- What it does: fixes the foot of a thin plastic column cover to a metal plate. The cover has no flange of its own.
- The cover is a half shell that ends 0.4 mm above the plate. Its outline there is a flattened half oval (superellipse, exponent 2.6), 169 wide and 103 deep, open towards the other half and ending 5.8 mm before the middle plane.
- The plate has M4 threads at x = ±97, 22 mm from the middle plane on the cover's side.
- A deck skin lies 17 mm above the plate and fits round the cover with 1.2 mm of room. Nothing may show above it.
- The inside of the cover is taken up by the lift.
- It sees hands leaning on the cover, indoors. The cover's top, about 980 mm above the plate, is screwed fast too.
- Needed: 200 a year.

Everything has to happen outside the cover and under the deck, in a space 17 mm high. I use a band that follows the cover's outline, 3.7 mm thick and 14 mm high, bonded to it all round. The long joint spreads a push on the cover over the whole foot instead of pulling at two screws through thin sheet.

The curve is free-form and only 200 are needed, so it is sintered from nylon powder, straight from the cover's own outline. The gap for the adhesive is 0.3 mm wide. Sintered nylon varies by about 0.3%, which is 0.5 mm over the cover's width or 0.25 mm a side, so with a close gap of 0.03 mm nearly half the bands would come out tight and wipe the adhesive off as they are pushed on. At 0.3 mm the tightest band still keeps 0.05 mm a side. The loosest has some 0.6 mm, so the adhesive is a thick two-part methacrylate, which fills such a gap. Where the cover varies too, the thin band gives enough to follow it.

Two ears, 6 mm thick, stand out at the sides over the plate's threads, with 4.5 mm holes. The screw heads lie about 6 mm clear of the band, so a key reaches them from above before the deck goes on.

CAD program (FreeCAD, mm):

```python
"""Cover collar."""

import math
import FreeCAD as App
import Part
from FreeCAD import Vector

CLEAR = {3: 3.4, 4: 4.5, 5: 5.5, 6: 6.6, 8: 9, 10: 11}
SEAM = 0.4
PIVOT_Z = 314
SPACER_H = 222
TOP_UNDER = PIVOT_Z + SPACER_H / 2
TOP_T = 6
PLATE_TOP = TOP_UNDER + TOP_T
MAST_R = 103
MAST_GAP = 11.6
RING_Z = 1413
MAST_ROWS = [(PLATE_TOP, 84.5, 2.6), (1310, 77, 2.6), (1322, 77.5, 2.59), (1334, 78.5, 2.56), (1344, 81, 2.49), (1354, 85, 2.38), (1364, 91, 2.24), (1373, 97, 2.11), (1378, 101, 2.04), (1384, MAST_R, 2), (RING_Z - SEAM, MAST_R, 2)]  # height, half width, fullness
COLLAR_H = 14
COLLAR_EARS = [(s * 97, 22) for s in (-1, 1)]


def polar(r, angle):
    return r * math.cos(math.radians(angle)), r * math.sin(math.radians(angle))


def block(x, y, z, r):
    """A box between those bounds, with its upright edges rounded."""
    box = Part.makeBox(x[1] - x[0], y[1] - y[0], z[1] - z[0], Vector(x[0], y[0], z[0]))
    return box.makeFillet(r, [e for e in box.Edges if e.BoundBox.ZLength > 1])


def about(size, middle=0):
    return middle - size / 2, middle + size / 2


def mast_outline(z, half, n, inset=0, seam=0):
    """Half of the mast's section, that far inside its skin, closed along y = seam."""
    a, b, lean = half - inset, MAST_R - inset, 0.06 * (n - 2)
    points = []
    for k in range(25):
        c, s = polar(1, 2 + k * 176 / 24 + 2 * math.sin(k * math.pi / 12))
        r = (abs(c) ** n + s**n) ** (-1 / n)
        x, y = (r * c, b * r * s) if 0 < k < 24 else (math.copysign((1 - (seam / b) ** n) ** (1 / n), c), seam)
        points.append(Vector((a - lean * y) * x, y, z - PLATE_TOP))
    curve = Part.BSplineCurve()
    curve.interpolate(points)
    return Part.Wire([curve.toShape(), Part.makeLine(points[-1], points[0])])


def make_cover_collar():
    outer = Part.Face(mast_outline(*MAST_ROWS[0], inset=-4, seam=MAST_GAP / 2))
    collar = outer.extrude(Vector(0, 0, COLLAR_H))
    for x, y in COLLAR_EARS:
        collar = collar.fuse(block(about(26, x * 0.95), about(16, y), (0, 6), 4))
    inner = Part.Face(mast_outline(*MAST_ROWS[0], inset=-0.3, seam=MAST_GAP / 2))
    collar = collar.cut(inner.extrude(Vector(0, 0, COLLAR_H)))  # the adhesive's gap, wider than the nylon's scatter of 0.25 a side
    for x, y in COLLAR_EARS:
        collar = collar.cut(Part.makeCylinder(CLEAR[4] / 2, 6, Vector(x, y, 0)))
    return collar.removeSplitter()


result = make_cover_collar()
Part.show(result)
```
